An HDPE lug, 10 mm thick with an 8 mm hole, hangs one corner of a drone's spray tank from an aluminium bracket 6 mm above it. An M4 bolt with a 12 mm washer comes up from below and screws into the bracket, whose arm is 14 mm wide there. The joint has to stay tight for years under rotor vibration, in sun and pesticide, though HDPE creeps under steady pressure. The lug's hole may sit up to 0.5 mm off the bracket's thread. The corner weighs 47 N at most, and 1,200 parts are needed a year.

If the bolt squeezed the lug, the plastic would creep and the preload would fade. A metal sleeve from the washer to the bracket takes the preload instead.

I turn it from 6061-T6, 16 mm long: 10 mm through the lug and 6 mm to fill the gap above. The lower part is 8.08 mm in diameter, a light press fit in the 8 mm hole, so it stays put while the tank is offered up. A chamfer starts it.

The upper part is 12 mm across. Its shoulder rests on the lug and stops the tank from jumping up, and it still fits under the 14 mm arm. The washer below carries the tank's weight at under 1 MPa.

The bore is 5.5 mm, which lets the M4 bolt shift 0.75 mm to any side, more than the 0.5 mm asked. The weakest section is the chamfered tip, with 16 mm² left, so 2 kN of preload makes about 130 MPa there, half the alloy's yield strength.

The model, in OpenSCAD:

```openscad
// Ear sleeve. Runs through the lug from the washer to the bracket, so that the bolt's preload passes through metal alone.

$fn = 96;

LEAD_IN = 0.5;
TANK_EAR_T = 10;
EAR_HOLE = 8;
EAR_GRIP = 0.08;
EAR_SLEEVE_D = 12;
EAR_SLEEVE_H = 6;
EAR_SLEEVE_BORE = 5.5;

EAR_SLEEVE_PROFILE = [
    [(EAR_HOLE + EAR_GRIP) / 2 - LEAD_IN, 0],
    [(EAR_HOLE + EAR_GRIP) / 2, LEAD_IN],
    [(EAR_HOLE + EAR_GRIP) / 2, TANK_EAR_T],
    [EAR_SLEEVE_D / 2, TANK_EAR_T],
    [EAR_SLEEVE_D / 2, TANK_EAR_T + EAR_SLEEVE_H]
];

// A body of revolution about z through [radius, z] points.
module turned(points) {
    rotate_extrude()
        polygon(points);
}

turned(concat(
    [[EAR_SLEEVE_BORE / 2, 0]],
    EAR_SLEEVE_PROFILE,
    [[EAR_SLEEVE_BORE / 2, TANK_EAR_T + EAR_SLEEVE_H]]
));
```
